Each landing leg of a small aircraft is a 5 mm carbon rod, propped by two flat metal braces. Design the piece that joins the three.

Datum: a point on the rod's axis, x outward, z up. The rod runs along (0.766, 0, −0.643). The braces rise from the datum along (0.323, ±0.608, 0.725). They are strips 2 mm thick and 6.6 wide, cut off square 7 mm from the datum. Their flat faces are square to (0, ∓0.766, 0.643).

In a landing each brace is pushed toward the rod with about 85 N, and the rod bends. The joint is outdoors in rain and stubble, and the camera looks past it, so keep it slim. We build 150 a year.

Three directions meet here and none is square to another. Milling that would take several set-ups, while sintered PA12 gives it in one piece without tooling.

A sleeve 21 mm long and 7.6 mm across surrounds the rod. Its bore is drilled to 5.1 mm after sintering, which leaves 0.1 mm for adhesive and a wall of 1.25 mm. Two sheaths reach 19 mm from the datum along the braces. Their pockets start at 7 mm, where the strips end, so a landing pushes each strip against solid nylon and the glue isn't alone in taking the 85 N. Each strip has 12 mm of pocket around it.

The pockets stay as sintered, so they are 0.5 mm larger than the strip each way, 2.5 x 7.1 mm, and the adhesive fills the rest. Walls of 1.1 mm keep the sheaths at 4.7 x 9.3 mm, 2.7 mm more than the strip each way.

The model, in build123d:

```python
"""Junction."""

from math import cos, radians, sin
from build123d import *

HUB_LOW = -8
LEG_ROOT = 36
LEG_SLOPE = 40
LEG_D = 5
CLAMP_RADIUS = 274
CLAMP_EARS_H = 6.4
CLAMP_SCREW = 17.5
BRACE_W, BRACE_T, BRACE_TAB, BRACE_BEND, BRACE_SHORT = 7, 2, 7, 50, 7
BRACE_R = 4 * BRACE_T  # inside the bend, which hard sheet needs
JUNCTION_D, JUNCTION_L, JUNCTION_REACH, JUNCTION_WALL = 7.6, 21, 19, 1.1  # pockets take the braces' ends
BOND = 0.1
PRINT_PLAY = 0.5  # across an opening that stays as sintered


def polar(radius, angle):
    return radius * cos(radians(angle)), radius * sin(radians(angle))


def on_leg(angle, along):
    """A place on a leg's axis: z points down the leg, y lies level across it."""
    return Rot(0, 0, angle) * Pos(LEG_ROOT, 0, HUB_LOW) * Rot(0, 90 + LEG_SLOPE, 0) * Pos(0, 0, along)


BRACE_EYE = Vector(CLAMP_RADIUS, -CLAMP_SCREW, -CLAMP_EARS_H / 2 - BRACE_T).rotate(Axis.Z, 30)
BRACE_KNEE = Vector(0, -BRACE_TAB, -BRACE_R) + Vector(0, *polar(BRACE_R + BRACE_T / 2, 90 + BRACE_BEND))  # middle of the strip where its bend ends
BRACE_FALL = (BRACE_EYE.Y + BRACE_KNEE.Y) / cos(radians(BRACE_BEND))
JUNCTION_ALONG = (HUB_LOW - BRACE_EYE.Z - BRACE_KNEE.Z + BRACE_FALL * sin(radians(BRACE_BEND))) / sin(radians(LEG_SLOPE))
JUNCTION_AT = on_leg(0, JUNCTION_ALONG).position
BRACE_RUN = Vector(JUNCTION_AT.X - BRACE_EYE.X, -BRACE_FALL)  # from knee to leg, in the strip's plane
BRACE_WAY = (BRACE_EYE + BRACE_KNEE - JUNCTION_AT).normalized()
BRACE_HALF = BRACE_W / 2 * BRACE_FALL / BRACE_RUN.length

sockets = [Plane((0, 0, 0), x_dir=(0, -s * sin(radians(BRACE_BEND)), cos(radians(BRACE_BEND))), z_dir=(BRACE_WAY.X, s * BRACE_WAY.Y, BRACE_WAY.Z)) for s in (-1, 1)]
with BuildPart() as junction:
    with BuildSketch(*sockets):
        RectangleRounded(BRACE_T + PRINT_PLAY + 2 * JUNCTION_WALL, 2 * BRACE_HALF + PRINT_PLAY + 2 * JUNCTION_WALL, 1)
    extrude(amount=JUNCTION_REACH)
    Cylinder(JUNCTION_D / 2, JUNCTION_L, rotation=(0, 90 + LEG_SLOPE, 0))
    Cylinder((LEG_D + BOND) / 2, 2 * JUNCTION_L, rotation=(0, 90 + LEG_SLOPE, 0), mode=Mode.SUBTRACT)
    with BuildSketch(*[p.offset(BRACE_SHORT) for p in sockets]):
        Rectangle(BRACE_T + PRINT_PLAY, 2 * BRACE_HALF + PRINT_PLAY)
    extrude(amount=JUNCTION_REACH, mode=Mode.SUBTRACT)

result = junction.part
```
